Job: close the rear of a screwdriving spindle over its motor and encoder, and locate a ring that steadies the motor's tail. Datum: the housing's rear face.

Requirements
- Housing, forward of the datum: M28 x 0.75 thread 5.5 deep, relief to 7, then a 27.2 bore to 11
- Motor 22 across, ending 31.5 behind the datum, with leads along it out to 24.4 across
- Encoder parts up to 19 across, to station 46
- Steadying ring 19.98 across and 5 long, front face at 46.5, with two M1.6 threads 16 apart; side load about 2 N
- The mounting plate lies 15 from the axis
- 300 a year; dry cell; taken off by hand for service

A round cup that screws into the housing needs no flange or outside screws, and there is no room for them: the plate is 15 from the axis. I turn it from 6061 bar, 29 across, and anodise it black.

The thread alone wouldn't centre the steadying ring, so a 27.18 pilot runs ahead of it into the 27.2 bore. The shell's shoulder stops on the housing's rear face. Pilot, thread, the 25.6 room and the ring's 20 mm seat are cut in one chucking, so they share an axis.

The room leaves 0.6 mm round the leads. The shell's wall is 1.7, and the thinnest place behind the thread, at its relief, is 0.7. That carries only the 2 N from the ring and the tightening by hand.

The closed end is 2 thick, with two countersunk M1.6 holes on a radius of 8 that pull the ring against it.

CAD program (CadQuery, mm):

```python
"""Motor cover. z runs rearward from its front end; the housing's rear face, the datum, is at z = 10."""

import cadquery as cq

SLIP = 0.02
EDGE = 0.3  # lead-in and edge break
CLEARANCE = {1.6: 1.8, 2: 2.2, 2.5: 2.7}
SUNK_D, SUNK_HEAD_D, SUNK_BELOW = 1.6, 3, 0.1  # ISO 7046 M1.6
SINK_D = SUNK_HEAD_D + 2 * SUNK_BELOW
REAR_SCREW_R = 8

PILOT_R = 27.2 / 2 - SLIP / 2
THREAD_R = 28 / 2
RELIEF_R = 27 / 2
SHELL_R = 29 / 2
ROOM_R = 25.6 / 2
SEAT_R = 20 / 2
END_Z = 63.5

# Radius and z along the steps. Outside corners are chamfered, except beside grooves; threads get a full lead-in.
MOTOR_COVER = [
    (0, 0),
    (PILOT_R - EDGE, 0), (PILOT_R, EDGE),  # pilot
    (PILOT_R, 5), (THREAD_R, 5 + THREAD_R - PILOT_R), (THREAD_R, 8.5),  # thread
    (RELIEF_R, 8.5), (RELIEF_R, 10),  # relief
    (SHELL_R, 10), (SHELL_R, 60.5),  # shell
    (23 / 2, END_Z),  # end
    (12 / 2, END_Z), (10.5 / 2, 64.5),  # boss
    (0, 64.5),
]
MOTOR_COVER_BORE = [
    (0, 0),
    (26.2 / 2, 0), (ROOM_R, 1),  # lead
    (ROOM_R, 56.5),  # room
    (SEAT_R + EDGE, 56.5), (SEAT_R, 56.5 + EDGE), (SEAT_R, 61.5),  # seat
    (0, 61.5),
]

bore = cq.Workplane("XZ").polyline(MOTOR_COVER_BORE).close().revolve(360, (0, 0), (0, 1))

cover = (
    cq.Workplane("XZ")
    .polyline(MOTOR_COVER)
    .close()
    .revolve(360, (0, 0), (0, 1))
    .cut(bore)
    .copyWorkplane(cq.Workplane("XY", origin=(0, 0, END_Z)))
    .pushPoints([(REAR_SCREW_R, 0), (-REAR_SCREW_R, 0)])
    .cskHole(CLEARANCE[SUNK_D], SINK_D, 90, depth=4)
)

result = cover
```
